- Base of a small four-wheel classroom robot car; everything else stands on it. 10,000 a year.
- Datum: midway between the axles, x left, y to the tail, in mm.
- Wheels: 65 across, inner faces at x ±55.5, axles at y ±58, 12 above the top face.
- Motor mountings at (±28.3, ±38), each with two M3 screws 8.5 apart along y.
- Slotted discs on the axles, 24 across and 2.5 thick, at x ±28.45.
- Pillars, M3: (0, -42), (±66, 0), (±50, 101). Motor driver, M3: (±22, ±25).
- Five line sensors, bodies 10.2 x 5.8, look down through the base at (0, -115.7), (±21.5, -115.7) and (±50.2, -110.3), the outer two turned 28 degrees. Their boards' M3 screws: (0, -97.2), (±21.5, -97.2), (±41.6, -93.9).
- Load: the two rear pillars bring up to 3.5 N together.
- Room: 300 x 200. Moulds over 120 long are not possible.

At 260 mm long this is too big for the moulding machines, and it is flat, so it is laser-cut from 3 mm clear acrylic. Every hole and slot comes in the same cut.

The waist is 108 wide and leaves 1.5 mm to each tyre. Between the wheels the sheet widens to 150, so that the side pillars can stand at x ±66. It widens again ahead of the front wheels to carry the fanned sensors.

Screw holes are 3.4 for M3. The sensor slots are 7.4 wide, 0.8 clear on each side of the body. The discs come down level with the top face, so four slots of 12 x 4.5 give them air.

The load is small. At the rear mounting holes 3.5 N x 59 mm / 152 mm³ = 1.4 MPa. The weak place is the 2.9 mm of sheet ahead of each outer sensor slot, which a hard bump on the nose could crack.

The model, in CadQuery:

```python
"""Lower deck."""

import math

import cadquery as cq

M3_CUT = 3.4
WHEELBASE = 116
GEARBOX_X = 40.2
GEARBOX_W = 18.8
MOUNT_X = 20
SHAFT_L = 37
FLAT_L = 8
DISC_T = 2.5
HOLDER_T = 5
HOLDER_SCREW_PITCH = 8.5
SHEET_T = 3
DECK_W, WAIST_W, SIDE_EAR_L, DECK_CORNER_R = 150, 108, 36, 2
LOWER_TAIL_W = 134
NOSE_Y, NOSE_EAR_Y, TAIL_Y, TAIL_EAR_Y = -127, -91, 133, 98
BOW_RISE, BOW_CORNER_R = 19, 14
PILLARS = [(0, -42), (66, 0), (-66, 0), (50, 101), (-50, 101)]
LINE_SENSOR_Y = 4.8
LINE_HOLE_Y = 23.3
LINE_PITCH, LINE_FRONT_Y, FAN_X, FAN_Y, FAN_ANGLE = 21.5, -120.5, 52.5, -114.5, 28
LINE_PLACES = [(-FAN_X, FAN_Y, -FAN_ANGLE), *[(k * LINE_PITCH, LINE_FRONT_Y, 0) for k in (-1, 0, 1)], (FAN_X, FAN_Y, FAN_ANGLE)]
DRIVER_HOLES = [(x, y) for x in (-22, 22) for y in (-25, 25)]
DRIVES = [("front left", 1, -1, 40), ("front right", -1, -1, 10), ("rear left", 1, 1, 55), ("rear right", -1, 1, 25)]
HOLDERS = [(side * (GEARBOX_X - (GEARBOX_W + HOLDER_T) / 2), end * (WHEELBASE / 2 - MOUNT_X)) for _, side, end, _ in DRIVES]


def placed(x, y, turn, ahead):
    """The point that lies ahead of (x, y) in the direction of a turned line sensor."""
    a = math.radians(turn)
    return (x - ahead * math.sin(a), y + ahead * math.cos(a))


def deck_bow(ear_y, tip_y, width=DECK_W):
    """The round end of a deck, with the two ears that stand beyond the wheels."""
    corner_y = tip_y - BOW_RISE * (1 if tip_y > 0 else -1)
    return (
        cq.Workplane("XY")
        .moveTo(-width / 2, corner_y)
        .lineTo(-width / 2, ear_y)
        .lineTo(width / 2, ear_y)
        .lineTo(width / 2, corner_y)
        .threePointArc((0, tip_y), (-width / 2, corner_y))
        .close()
        .extrude(SHEET_T)
        .edges("|Z")
        .filter(lambda e: abs(e.Center().y - corner_y) < 0.01)
        .fillet(BOW_CORNER_R)
    )


# The waist, an ear between the wheels on each side, and the bows at nose and tail
ear_ys = (NOSE_EAR_Y, -SIDE_EAR_L / 2, SIDE_EAR_L / 2, TAIL_EAR_Y)
deck = (
    cq.Workplane("XY")
    .center(0, (NOSE_EAR_Y + TAIL_EAR_Y) / 2)
    .rect(WAIST_W, TAIL_EAR_Y - NOSE_EAR_Y)
    .extrude(SHEET_T)
    .union(cq.Workplane("XY").rect(DECK_W, SIDE_EAR_L).extrude(SHEET_T))
    .union(deck_bow(NOSE_EAR_Y, NOSE_Y))
    .union(deck_bow(TAIL_EAR_Y, TAIL_Y, LOWER_TAIL_W))
    .edges("|Z")
    .filter(lambda e: any(abs(e.Center().y - y) < 0.01 for y in ear_ys))
    .fillet(DECK_CORNER_R)
)

line_holes = [placed(x, y, turn, LINE_HOLE_Y) for x, y, turn in LINE_PLACES]
holder_holes = [(x, y + s * HOLDER_SCREW_PITCH / 2) for x, y in HOLDERS for s in (-1, 1)]
deck = (
    deck.faces(">Z")
    .workplane(origin=(0, 0, 0))
    .pushPoints(PILLARS + DRIVER_HOLES + line_holes + holder_holes)
    .circle(M3_CUT / 2)
    .cutThruAll()
)

# Slots that the line sensors look through
for x, y, turn in LINE_PLACES:
    deck = (
        deck.faces(">Z")
        .workplane(origin=(0, 0, 0))
        .pushPoints([placed(x, y, turn, LINE_SENSOR_Y)])
        .slot2D(24 if turn else 17, 7.4, turn)
        .cutThruAll()
    )

# Slots that clear the encoder discs
deck = (
    deck.faces(">Z")
    .workplane(origin=(0, 0, 0))
    .rarray(2 * (GEARBOX_X - SHAFT_L / 2 + FLAT_L - DISC_T / 2), WHEELBASE, 2, 2)
    .slot2D(12, DISC_T + 2, 90)
    .cutThruAll()
)

result = deck
```
